- Connects a hydraulic rotator to the beam that it turns.
- Datum: the face that sits on the beam; heights upward from there.
- Beam: a 76 H7 pilot bore, and eight 13.5 mm holes on a 224 mm circle at 12 and 36 degrees either side of its long axis, at both ends. The beam is 200 mm wide.
- Slewing bearing at 16 mm: the outer ring, 295 mm outside, turns with this part and has twelve 11 mm holes on a 270 mm circle. The inner ring, 227 mm across, stands still at the same height and must not touch.
- A drive plate, 110 mm across, lies inside the bearing and brings 1,720 Nm. Its two 10 mm dowels and four M10 screws are evenly spaced on an 88 mm circle, with the dowels opposite each other and square to the beam's long axis.
- The motor's shaft, 56 mm across, passes through the middle.
- Moment: up to 18.6 kNm.
- Spent grease must get out. 100 a year.

Everything here is round and concentric, so I turn it from a slice of S355 bar. The pilot, bearing seat and rim then share one axis.

The bearing's outer ring sits at 16 mm inside a rim 3 mm high. Within 242 mm diameter the floor drops to 14 mm, which gives the still inner ring 2 mm of air. The outside is 299 mm, with a 10 mm bevel at the foot. The pilot stands 5 mm down and is 75.9 mm in diameter, and a 60 mm bore clears the shaft.

All screws find threads in this part, so it needs no nuts: twelve M10 for the bearing, eight M12 for the beam, four M10 for the drive plate. Two dowels take the torque: 1,720 / 0.088 = 19.5 kN each, about 190 MPa on the 10.5 mm of floor where they bear fully. Their holes are reamed with the drive plate screwed on, so both carry.

Two 9 mm drains lie 112 mm out, just beyond the beam's sides.

The part in FreeCAD (millimetres):

```python
"""Beam carrier. z = 0 is 10 below the face that sits on the beam; x runs along the beam."""

import math
import FreeCAD as App
import Part
from FreeCAD import Vector


def sin(degrees):
    return math.sin(math.radians(degrees))


def cos(degrees):
    return math.cos(math.radians(degrees))


def polar(r, degrees):
    return r * cos(degrees), r * sin(degrees)


M10 = 10
M12 = 12
LEAD_IN = 0.5


def circle_of(r, count, first=0):
    return [polar(r, first + k * 360 / count) for k in range(count)]


CENTRE_PLATE = (250, 180, 10)
CARRIER_Z, CARRIER_FLOOR = CENTRE_PLATE[2], 24
BEARING_Z = 26
BEARING_OD = 295
BEARING_PITCH = 227.5
RING_SCREWS = circle_of(270 / 2, 12, 15)
BEARING_CLEAR = 7.25
BEARING_PLAY = 0.1
JOURNAL_D = 60
DRIVE_SCREWS = [polar(44, a) for a in (30, 150, 210, 330)]
DRIVE_DOWEL_D = 10
DRIVE_DOWELS = circle_of(44, 2, 90)  # they carry the torque; their holes are reamed through drive plate and carrier screwed together
BEAM_SCREWS = [polar(112, a + turn) for a in (-36, -12, 12, 36) for turn in (0, 180)]
CARRIER_PILOT_D, CARRIER_PILOT_H, CARRIER_BEVEL = 76, 5, 10
CARRIER_DRAINS = circle_of(112, 2, 90)  # spent grease runs out beside the beam
DRUM_D = 299
RIM_H = 3


def turn(outside, inside):
    """Revolves the section between two contours, each (r, z) with z rising."""
    points = [Vector(r, 0, z) for r, z in outside + inside[::-1]]
    section = Part.Face(Part.makePolygon(points + points[:1]))
    return section.revolve(Vector(0, 0, 0), Vector(0, 0, 1), 360)


def drill(places, d, top):
    """Cylinders for holes from z = top down to the face on the beam."""
    return [Part.makeCylinder(d / 2, top - CARRIER_Z, Vector(x, y, CARRIER_Z)) for x, y in places]


OUTER_SEAT_R = BEARING_PITCH / 2 + BEARING_CLEAR
CARRIER_PILOT_R, RIM_R = (CARRIER_PILOT_D - BEARING_PLAY) / 2, (BEARING_OD + BEARING_PLAY) / 2
BORE_R, DRUM_R = JOURNAL_D / 2, DRUM_D / 2
BOTTOM, TOP = CARRIER_Z - CARRIER_PILOT_H, BEARING_Z + RIM_H

outside = [
    (CARRIER_PILOT_R - 1, BOTTOM),
    (CARRIER_PILOT_R, BOTTOM + 1),
    (CARRIER_PILOT_R, CARRIER_Z),
    (DRUM_R - CARRIER_BEVEL, CARRIER_Z),
    (DRUM_R, CARRIER_Z + CARRIER_BEVEL),
    (DRUM_R, TOP - 0.5),
    (DRUM_R - 0.5, TOP),
]
inside = [
    (BORE_R + LEAD_IN, BOTTOM),
    (BORE_R, BOTTOM + LEAD_IN),
    (BORE_R, CARRIER_FLOOR - LEAD_IN),
    (BORE_R + LEAD_IN, CARRIER_FLOOR),
    (OUTER_SEAT_R, CARRIER_FLOOR),
    (OUTER_SEAT_R, BEARING_Z),
    (RIM_R, BEARING_Z),
    (RIM_R, TOP - LEAD_IN),
    (RIM_R + LEAD_IN, TOP),
]
carrier = turn(outside, inside)

holes = drill(RING_SCREWS, M10, BEARING_Z)
holes += drill(BEAM_SCREWS, M12, CARRIER_FLOOR)
holes += drill(DRIVE_SCREWS, M10, CARRIER_FLOOR)
holes += drill(CARRIER_DRAINS, 9, CARRIER_FLOOR)
holes += drill(DRIVE_DOWELS, DRIVE_DOWEL_D, CARRIER_FLOOR)
carrier = carrier.cut(holes)

# 90 degree lead-ins of the dowel holes
r = DRIVE_DOWEL_D / 2
carrier = carrier.cut([
    Part.makeCone(r - LEAD_IN, r + LEAD_IN, 2 * LEAD_IN, Vector(x, y, CARRIER_FLOOR - 2 * LEAD_IN))
    for x, y in DRIVE_DOWELS
])

result = carrier
Part.show(result)
```
